We need 150 right-hand halves a year of the cowl that streamlines a pusher petrol engine behind an aircraft's pod. Taking the pod's rear edge and the crankshaft's axis as datum, the half butts against its left-hand partner on the middle plane, where 30 mm glass tape laid in epoxy backs the seam inside at crown and keel, and takes one 2.9 mm screw 16 mm aft and 55 mm below the axis and another 16 mm aft, 40 mm out, on the belly; a 20 mm spark plug cap stands out sideways 128 mm aft at axis height, and a 14 mm exhaust pipe runs aft 56 mm out and 46 mm down. The cylinder reaches 83 mm out, the propeller's backplate turns 237 mm aft, cooling air must leave underneath, and the shell lives with engine heat, oil, petrol and vibration.

Heat picks the material. PPSU keeps its shape to near 200 °C, where common forming sheets have long gone soft. At 150 a year a vacuum-formed half needs only one simple tool, and 1.3° of draft at the seam lets it release.

The wall is 1.3 mm. The shell starts 4 mm behind the pod and ends 231 mm aft, 6 mm clear of the backplate. Its tail is open round the shaft.

The exhaust hole is 30 mm, which keeps the plastic 8 mm from the pipe all round. The plug's hole is 26 mm, so the cap and its spanner pass. Two 44 mm holes in the belly let the cooling air out. The screw holes are 3.2 mm.

The part in CadQuery (millimetres):

```python
"""Cowl right. x runs to the left, y aft and z up; the pod's rear edge lies at y = 1225, the crankshaft's axis at x = 0, z = 405."""

import math
import cadquery as cq

SEAM = 0.15  # bond line between two skins
HARD_PLY = 9
COWL = ((1229, 107, 494, 269, 6.5, 4.6), (1260, 105, 493, 268, 5, 4.6), (1310, 104, 490, 272, 3.6, 4.2), (1360, 103, 486, 286, 2.8, 3.3),
        (1395, 100, 479, 308, 2.4, 2.7), (1420, 94, 467, 340, 2.4, 2.4), (1442, 80, 454, 357, 2.4, 2.3), (1456, 50, 444, 365, 2.2, 2.2))
POD_MID = 398  # height of the widest line
POD_END = 1225
EXHAUST_D, AIR_OUTLET_X, AIR_OUTLETS, AIR_OUTLET_D, CAP_HOLE_D = 30, 48, (1290, 1346), 44, 26  # openings in the cowl
KEEL = 1.3  # draft to each side of the seam, in degrees
POD_WALL = 1.3
THRUST_Z = 405
BOX_END = 1231
STANDOFF_L = 65
CARB_Y = 55
CYLINDER_STAGGER, PLUG_SEAT = 7, 83


def sin(degrees):
    return math.sin(math.radians(degrees))


def cos(degrees):
    return math.cos(math.radians(degrees))


def tan(degrees):
    return math.tan(math.radians(degrees))


ENGINE_Y = BOX_END + HARD_PLY + STANDOFF_L


def tangents(rows):
    rates = [[(v - u) / (math.sqrt(b[0]) - math.sqrt(a[0])) for u, v in zip(a, b)] for a, b in zip(rows, rows[1:])]
    return [rates[0], *([2 * p * q / (p + q) if p * q > 0 else 0 for p, q in zip(a, b)] for a, b in zip(rates, rates[1:])), rates[-1]]


COWL_TANGENTS = tangents(COWL)


def faired(y):
    """The row at y, on curves through the given rows that never overshoot; they run over the root of y, which rounds the nose."""
    k = min(max(sum(r[0] <= y for r in COWL) - 1, 0), len(COWL) - 2)
    step = math.sqrt(COWL[k + 1][0]) - math.sqrt(COWL[k][0])
    t = (math.sqrt(max(y, 0)) - math.sqrt(COWL[k][0])) / step
    return [(1 + 2 * t) * (1 - t) ** 2 * a + t * (1 - t) ** 2 * step * p + t * t * (3 - 2 * t) * b + t * t * (t - 1) * step * q
            for a, b, p, q in zip(COWL[k], COWL[k + 1], *COWL_TANGENTS[k:k + 2])][1:]


def hull(y, wall=0):
    """Half width, height above and below the widest line, and fullness at y, one wall inside the skin."""
    near = [(faired(y - wall * sin(a)), wall * cos(a)) for a in (range(-90, 91, 6) if wall else [0])]
    half = min(r[0] - d for r, d in near)
    fullness = [-1 / math.log2(2 ** (-1 / power) + (2 ** (-1 / power) - cos(45)) * wall / max(half, 5 * wall, 1)) for power in faired(y)[3:]]  # keeps the wall even at the corners
    return (half, min(r[1] - POD_MID - d for r, d in near), min(POD_MID - r[2] - d for r, d in near), *fullness)


def outside(p):
    """Positive outside the hull, negative inside."""
    half, above, below, upper, lower = hull(round(p.y, 2))
    if min(half, above, below) <= 0:
        return 1
    high, power = (above, upper) if p.z > POD_MID else (below, lower)
    high -= min(abs(p.x), half) * tan(KEEL)
    return (abs(p.x / half) ** power + abs((p.z - POD_MID) / high) ** power) ** (1 / power) - 1


def reach(start, toward):
    """How far it is from a point inside the hull to its skin."""
    near, far = 0, 400
    for _ in range(17):
        middle = (near + far) / 2
        near, far = (near, middle) if outside(cq.Vector(start) + cq.Vector(toward) * middle) > 0 else (middle, far)
    return near


def on_hull(start, toward):
    """The plane on the skin where a line from inside meets it, with its normal outward."""
    p = cq.Vector(start) + cq.Vector(toward) * reach(start, toward)
    normal = cq.Vector(*(outside(p + cq.Vector(d)) - outside(p - cq.Vector(d)) for d in ((1, 0, 0), (0, 1, 0), (0, 0, 1)))).normalized()
    return cq.Plane(origin=p, normal=normal)


def hull_ring(y, wall, count=22):
    half, above, below, upper, lower = hull(y, wall)
    fine = []
    for a in (k / 2 - 90 for k in range(361)):
        high, power = (above, upper) if a > 0 else (below, lower)
        r = (abs(cos(a)) ** power + abs(sin(a)) ** power) ** (-1 / power)
        fine.append(cq.Vector(half * r * cos(a), y, POD_MID + (high - half * r * cos(a) * tan(KEEL)) * r * sin(a)))
    run = [0]
    for a, b in zip(fine, fine[1:]):
        run.append(run[-1] + (b - a).Length)
    left = []
    i = 0
    for k in range(count):
        s = run[-1] * k / count
        while run[i + 1] <= s:
            i += 1
        left.append(fine[i] + (fine[i + 1] - fine[i]) * ((s - run[i]) / (run[i + 1] - run[i])))
    left.append(fine[-1])
    right = [cq.Vector(-p.x, y, p.z) for p in left[::-1]]
    return cq.Wire.assembleEdges([cq.Edge.makeSpline(points, parameters=list(range(len(points)))) for points in (left, right)])


def cowl_body(wall=0):
    front, back = COWL[0][0] - (wall and 6), COWL[-1][0] + (wall and 1)
    rings = [hull_ring(front + (back - front) * sin(84 * k / 29) / sin(84), wall) for k in range(30)]
    return cq.Workplane(obj=cq.Solid.makeLoft(rings))


COWL_SCREWS = [on_hull((0, POD_END + 16, 350), (1, 0, 0)), on_hull((40, POD_END + 16, POD_MID), (0, 0, -1))]
EXHAUST_X, EXHAUST_Z = 56, THRUST_Z - 46
AIR_OUT = [on_hull((AIR_OUTLET_X, y, POD_MID), (0, 0, -1)) for y in AIR_OUTLETS]

# drawn on the left, then mirrored to the right
half_space = cq.Workplane(origin=(SEAM / 2, POD_END, POD_MID)).box(200, 600, 400, centered=(False, True, True))
cowl = cowl_body().intersect(half_space).cut(cowl_body(POD_WALL))

cowl = cowl.cut(cq.Workplane("XZ", origin=(EXHAUST_X, 1425, EXHAUST_Z)).circle(EXHAUST_D / 2).extrude(35, both=True))
for plane in AIR_OUT:
    cowl = cowl.cut(cq.Workplane(plane).circle(AIR_OUTLET_D / 2).extrude(12, both=True))

# for the spark plug's spanner and cap
cowl = cowl.cut(
    cq.Workplane("YZ", origin=(PLUG_SEAT, ENGINE_Y + CARB_Y - CYLINDER_STAGGER, THRUST_Z))
    .circle(CAP_HOLE_D / 2)
    .extrude(40)
)
for plane in COWL_SCREWS:
    cowl = cowl.cut(cq.Workplane(plane).circle(3.2 / 2).extrude(4, both=True))

result = cowl.mirror("YZ")
```
